Design the sheet for the active stator core of an eight-pole, 3,000 rpm servo motor. The core is 76 mm long and is itself the motor's outside.

Requirements, from the shaft's axis:
- Rotor 116.6 mm across, with some 0.9 T in the gap; each magnet spans 36°.
- Winding: 36 coils of seven turns, each turn four 1.0 mm wires, with two coil sides to a slot plus insulation.
- Shields at both ends: 192 mm square, 30 mm steps in the corners. A resin film of 0.1 mm covers the core's outside.
- Four M8 screws pass at (56, 86) and its quarter turns; two 8 mm pins press in at ±(86, 56). The stacking fixture needs two more such holes at (-56, 86) and (56, -86).
- Losses low enough for cooling without a fan.
- 912,000 sheets a year.

Eight poles at 3,000 rpm reverse the iron at 4 × 50 = 200 Hz, so the core needs thin, insulated sheet: M400-50A, 0.5 mm, coated with bonding varnish. Over 900,000 a year call for a progressive die.

The bore is 118 mm, 0.7 mm clear of the rotor all round. Thirty-six slots put one tooth every 10.3 mm of bore. At 5.6 mm wide a tooth carries 0.9 × 10.3 / 5.6 = 1.7 T, near the useful limit. Parallel teeth keep that even along their length and let the slots widen outward.

The slots end at radius 83.1, which leaves a yoke of 12.8 mm at the flats. It carries half a magnet's flux: 0.9 × 18.5 / 12.8 = 1.3 T. Each slot has about 146 mm² for 44 mm² of copper and its insulation. Its 2.6 mm mouth passes single wires. The outline is 0.1 mm inside the shields' to leave room for the resin.

The model, in build123d:

```python
"""Stator lamination."""

from math import cos, radians, sin
from build123d import *

FRAME = 192
STEP = 66  # the corners step in to here, for the flange bolts
LOBE_R, STEP_R = 10, 9
LOBE_AT = (FRAME / 2 - LOBE_R, STEP - LOBE_R)
TIE_AT = LOBE_AT[::-1]
TIE_HOLE = 9
STACK_PIN = (8, 100, 0.75)
SHEET = 0.5
BORE, SLOTS, TOOTH, PIN_HOLE = 118, 36, 5.6, STACK_PIN[0]
VARNISH = 0.1
SLOT_MOUTH, SLOT_NECK_R, SLOT_END_R = 2.6, 60.8, 79
SLOT_PITCH = 360 / SLOTS
SLOT_R = SLOT_END_R * sin(radians(SLOT_PITCH / 2)) - TOOTH / 2


def polar(r, angle):
    return r * cos(radians(angle)), r * sin(radians(angle))


def quartered(x, y):
    """A point and its three turns by a right angle."""
    return [(x, y), (-y, x), (-x, -y), (y, -x)]


def outline(*points, plane=Plane.XY):
    """A polygon; a point's third number rounds that corner."""
    corners = [p[:2] for p in points]
    if sum(a[0] * b[1] - b[0] * a[1] for a, b in zip(corners, corners[1:] + corners[:1])) < 0:
        corners.reverse()
    with BuildSketch(plane) as sketch:
        Polygon(*corners, align=None)
        for x, y, radius in (p for p in points if len(p) == 3):
            fillet(sketch.vertices().sort_by_distance((x, y))[0], radius)
    return sketch.sketch


def fourfold(*points):
    return [(*quartered(*p[:2])[turn], *p[2:]) for turn in range(4) for p in points]


def body_outline(inset=0):
    half, step = FRAME / 2 - inset, STEP - inset
    return outline(*fourfold((half, step, LOBE_R - inset), (step, step, STEP_R + inset), (step, half, LOBE_R - inset)))


TIES = quartered(*TIE_AT)


def slot_half(r, inset=0):
    """Half the slot's width at r, between parallel teeth."""
    half = radians(SLOT_PITCH / 2)
    return (r * sin(half) - TOOTH / 2 - inset) / cos(half)


def slot_outline(start, inset=0):
    """The slot along x, from start to its round bottom."""
    half, radius = SLOT_PITCH / 2, SLOT_R - inset
    x, y = polar(radius, 90 + half)
    with BuildSketch() as slot:
        with BuildLine():
            Polyline((SLOT_END_R + x, y), (start, slot_half(start, inset)), (start, -slot_half(start, inset)), (SLOT_END_R + x, -y))
            ThreePointArc((SLOT_END_R + x, -y), (SLOT_END_R + radius, 0), (SLOT_END_R + x, y))
        make_face()
    return slot.sketch


def sheet_blank(bore):
    with BuildSketch() as blank:
        add(body_outline(VARNISH))
        Circle(bore / 2, mode=Mode.SUBTRACT)
        with Locations(*TIES):
            Circle(TIE_HOLE / 2, mode=Mode.SUBTRACT)
        with Locations(*quartered(*LOBE_AT)):  # two for the spring pins, two for the stacking fixture
            Circle(PIN_HOLE / 2, mode=Mode.SUBTRACT)
    return blank.sketch


def slot_with_mouth():
    with BuildSketch() as slot:
        add(slot_outline(SLOT_NECK_R))
        with Locations((BORE / 2, 0)):
            Rectangle(2 * (SLOT_NECK_R - BORE / 2), SLOT_MOUTH)
    return slot.sketch


with BuildPart() as sheet:
    with BuildSketch():
        add(sheet_blank(BORE))
        with PolarLocations(0, SLOTS):
            add(slot_with_mouth(), mode=Mode.SUBTRACT)
    extrude(amount=SHEET)

result = sheet.part
```
